Two fitters lift a 40 kg hoist onto a lift arm and need it to hang by itself while they put in the upper bolts. The arm offers a 12.7 mm thick plate of hot-rolled steel, painted, with two keyholes: a 21 mm entry, then a slot 13.4 mm wide that runs 18 mm down. Two of these parts sit on the hoist's flat front, each on an M8 × 35 screw that passes a 5 mm wall into a threaded plate, 46 mm above the keyhole plate's lower edge. The flat of that front ends 17 mm below the screws, where it rounds away from the plate. The hoist's weight acts 120 mm out from that front, so it tries to tip away at the top. Each hoist takes two, so 600 a year, used indoors.

The part has to slide down a slot, carry weight and stop the hoist from tipping, which asks for a headed bush. It is turned from free-cutting bar, since the loads are small and 600 a year suit a bar lathe, and then zinc plated.

The 13 mm body has 0.4 mm of play in the slot. It is 14 mm long, so the plate slides under the head even after the M8 screw has been tightened hard against the bush. A 13.1 mm body would do for a plate of exactly 12.7 mm. But hot-rolled plate of this size may come some 0.8 mm over, and paint adds about 0.2 mm: at 13.7 mm it would be 0.6 mm too thick to pass under the head, and the hoist couldn't be hung. The 14 mm body passes that plate with 0.3 mm to spare.

The head is 20 mm across and passes the 21 mm entry, then overlaps the slot by 3.3 mm a side. Tipping gives 392 N × 0.12 m = 47 N m. The hoist pivots where its flat front ends, 17 mm below the screws, and that pulls each head with some 1380 N. Over half the head's root, 82 mm², this is 17 MPa in shear, which a 4 mm thick head carries easily. The 14 mm body has a price: a 12.7 mm plate with its paint leaves 1.1 mm under the head, and over those 17 mm the hoist leans out by nearly 4°. It still hangs by itself, but one fitter must press its top against the plate while the other starts the upper bolts. Chamfers of 0.8 mm help it find the hole.

The 8.2 mm bore fits the screw closely. Bush and wall together leave 12 mm of the screw for the thread, which is one and a half diameters.

The model, in build123d:

```python
"""Hanger bush."""

import math
from types import SimpleNamespace as Sizes
from build123d import *

HANGER = Sizes(d=13, bore=8.2, length=14, flange_d=20, flange_h=4, drop=18)  # the hoist hangs in two keyholes before it is bolted; the length passes the thickest plate and its paint


def half_section(outside, inside=()):
    """Half of a turned piece, from steps (diameter, from, to) less bores of the same form."""
    with BuildSketch(Plane.XZ) as sketch:
        for steps, mode in ((outside, Mode.ADD), (inside, Mode.SUBTRACT)):
            for d, z0, z1 in steps:
                with Locations((0, z0)):
                    Rectangle(d / 2, z1 - z0, align=Align.MIN, mode=mode)
    return sketch.sketch


def rims(part, *circles):
    """The round edges about z that have these (diameter, height)."""
    return [e for e in part.edges().filter_by(GeomType.CIRCLE) if math.hypot(e.arc_center.X, e.arc_center.Y) < 1e-3
            and any(abs(2 * e.radius - d) < 1e-3 and abs(e.arc_center.Z - z) < 1e-3 for d, z in circles)]


h, top = HANGER, HANGER.length + HANGER.flange_h
with BuildPart() as bush:
    revolve(half_section([(h.d, 0, h.length), (h.flange_d, h.length, top)], [(h.bore, 0, top)]))
    chamfer(rims(bush, (h.flange_d, h.length), (h.flange_d, top)), 0.8)

result = bush.part
```
